At the front of each rubber track, the belt turns round a free-running wheel. The hub with its bearings exists; design the disc that carries the belt.

Measured from the wheel's axis:
- The hub has a spigot of 63.96 mm, a flange of 108 mm to bolt against, and four M10 threads on an 86 mm circle.
- The belt's inner face must turn at a radius of 104 mm.
- Two rows of guide horns reach 15 mm inward from the belt, 28 mm apart. The disc runs between them and keeps the belt on track.
- Midway between the rows, the belt has pockets for the drive sprocket's teeth, 25 mm long and 24 mm wide, 15 to a turn of the wheel. Steel links cross the belt between the pockets.

The belt's peak pull is 5.2 kN in each run, so the disc may see 10.5 kN toward the rear. It works in water and abrasive silt, and turns at about 24 rpm. The yearly number is 80.

A flat disc is enough, because the horns do the guiding. I cut it from 20 mm C45 by laser, then harden it against grit and grind the bore to its final size.

The 20 mm width leaves 4 mm to the horns on each side, so a little side play in the belt doesn't make them rub. Over a full 20 x 208 mm, 10.5 kN would press on the rubber with 2.5 MPa. But the pockets are wider than the disc, so it bears only on the webs between them, 18.6 mm in every 43.6 mm of its rim, and the peak there is 5.9 MPa. That is high for plain rubber; the steel links have to back it, and the belt's maker must confirm that the webs bear this load before the disc is made.

The 64 mm bore centres on the hub's spigot with 0.04 mm of play. The four 11 mm holes on the 86 mm circle therefore only clamp, and don't have to locate the disc.

Six 28 mm windows on a 152 mm circle save 0.6 kg. They lie outside the hub's flange and leave a solid rim of 14 mm under the belt.

CAD program (CadQuery, mm):

```python
"""Idler disc."""

import cadquery as cq

CLEAR = {10: 11}

WHEEL_R = 104
WHEEL_T, WHEEL_PILOT = 20, 64

result = (
    cq.Workplane("XY")
    .circle(WHEEL_R)
    .circle(WHEEL_PILOT / 2)
    .extrude(WHEEL_T)
    # windows
    .cut(cq.Workplane("XY").polarArray(152 / 2, 0, 360, 6).circle(14).extrude(WHEEL_T))
    # bolts
    .cut(cq.Workplane("XY").polarArray(86 / 2, 45, 360, 4).circle(CLEAR[10] / 2).extrude(WHEEL_T))
)
```
